A chiller's liquid plate runs as cold as 15 °C in rooms of 30 °C and 60% humidity. Its top must not sweat onto the parts below.

- Datum: centre of the plate's top face; x right, y back.
- Plate 180 x 100. Edge insulation round it, level with its top, brings the outline to 200 x 114; this part covers both.
- Eight clamp screws at x = ±27 and ±81, y = ±23: stacks 10 in diameter and 6 high.
- One thermostat at (0, -23): hexagon 10 across flats, 6 high. Its lead, about 2.5 thick, leaves toward the front.
- A shelf lies 8 mm above the plate. Two screw heads under it, at (-13, 38) and (51, 38), come down to 4.9 mm.
- No load. It stays on for life but must let the screws be reached.
- 2,000 a year.

Damp air must neither reach the plate nor meet a surface below its dew point, about 21 °C here. Closed-cell foam does the first. For the second, 6 mm is enough: with 15 K across it, the heat flow is 15 / (1/8 + 0.006/0.036) = 51 W/m², so its surface sits about 6 K below the room, near 24 °C.

Six millimetres also equals the height of the screws and thermostat, and leaves 2 mm under the shelf. The two screw heads there dent the foam by 1.1 mm, which it takes.

It is self-adhesive and cut on a steel-rule die, so holes cost nothing extra. Eight are 9 mm: they close on the 10 mm foot of each screw stack and still let a key in. The ninth is 11 mm and pinches the thermostat's corners. A 4 mm slot runs from the thermostat to the front edge for its lead, and is filled with sealant.

Screw holes of 11 mm would leave a 0.5 mm ring of plate open round each stack, up to 6 K below the dew point; at 9 mm there is none. The thermostat's top, left bare, would be as cold. The slot would sweat too: sealant conducts about 0.2 W/mK, so in open air the heat flow there would be 15 / (1/8 + 0.006/0.2) = 97 W/m² and its surface would sit near 18 °C, 3 K below the dew point.

A strip of the same foam, 25 wide, 47 long and 3 thick, therefore covers the slot and thermostat from the front edge back. It goes on once the lead is sealed in, and the shelf squeezes it to 2 mm over the thermostat. In open air that would be too thin, with a surface near 20 °C over the thermostat, but here its top is shut against the steel shelf. It draws at most 15 x 0.036/0.002 = 270 W/m², or 0.3 W over its 12 cm²; the sheet spreads that and stays within a few kelvin of the room, above the dew point.

CAD program (OpenSCAD, mm):

```openscad
// Lid foam.

$fn = 96;

MODULE_PITCH = 54;
MODULE_ROWS = 46;
JACKET = [200, 114];
FOAM_T = 6;
MODULES = [for (j = [-1, 1], i = [-1, 0, 1]) [i * MODULE_PITCH, j * MODULE_ROWS / 2]];
CLAMPS = [for (j = [-1, 1], i = [-3, -1, 1, 3]) [i * MODULE_PITCH / 2, j * MODULE_ROWS / 2]];
PLATE_STAT = MODULES[1];
STAT_WAY = 4;
CLAMP_HOLE = 9;  // closes on the 10 mm foot of a screw stack
STAT_HOLE = 11;
STRIP = [25, 47, 3];  // at its free height; the shelf squeezes it
eps = 0.01;

// A rectangle with corners of radius r, centred on the origin.
module pad(size, r) {
    offset(r = r)
        square([size[0] - 2 * r, size[1] - 2 * r], center = true);
}

module foam() {
    linear_extrude(FOAM_T)
        difference() {
            pad(JACKET, r = 3);

            for (p = CLAMPS)
                translate(p)
                    circle(d = CLAMP_HOLE);

            translate(PLATE_STAT)
                circle(d = STAT_HOLE);

            // Slot from the edge of the foam to the hole at PLATE_STAT
            translate([-STAT_WAY / 2, -JACKET[1] / 2 - eps])
                square([STAT_WAY, PLATE_STAT[1] + JACKET[1] / 2 + eps]);
        }

    // Strip over the slot and thermostat, stuck on after the lead is sealed in
    translate([-STRIP[0] / 2, -JACKET[1] / 2, FOAM_T - eps])
        cube([STRIP[0], STRIP[1], STRIP[2] + eps]);
}

foam();
```
